Eleven of these make the cooking surface and the handle end of a grill rack, so 5,000 racks a year need 55,000, all interchangeable. Each lies at right angles across two parallel 5 mm stainless 304 wires whose centres are 111.5 mm either side of the rack's centre line, and is joined on top of both. The rack passes a fire mouth that leaves 240 mm for its width. Any one bar may carry 30 N of food at its middle. The hardest-worked bar also anchors a handle, whose two legs push up on it with 52 N each, 25.5 mm either side of the centre line. Food, hands and cleaning brushes touch the bars, which see 300 °C in use and rain between uses.

The handle's push sets the strength. With the ends taken as free to turn, the moment is 52 N × 86 mm, which puts about 365 MPa into a 5 mm round wire. Food alone gives 136 MPa. Annealed stainless yields at about 205 MPa, so the bar is cold-drawn 304 with at least 690 MPa, the same metal and diameter as the wires it is welded to.

At this number the bar should be nothing but a cut length: straightened from coil, cropped and chamfered, with no bend or flat. One length, 230 mm, serves all eleven places and stays within the 240 mm allowed. It passes the outside of each supporting wire by 1 mm.

The ends are rounded to 1.5 mm, cut as a chamfer tangent to that radius, so they don't catch hands or brushes. Full wire still continues 2 mm past the centre of each joint, enough for a resistance weld's imprint.

The part in CadQuery (millimetres):

```python
"""Cross bar. A straight wire with rounded ends."""

import cadquery as cq

WIRE = 5  # one cold-drawn stainless wire for all pieces
WIDTH = 230  # over the ends of the bars
BAR_END_R = 1.5  # rounded ends; the wire machine cuts them as a chamfer tangent to this radius

result = (
    cq.Workplane("XZ")
    .circle(WIRE / 2)
    .extrude(WIDTH / 2, both=True)
    .faces("<Y or >Y")
    .edges()
    .fillet(BAR_END_R)
)
```
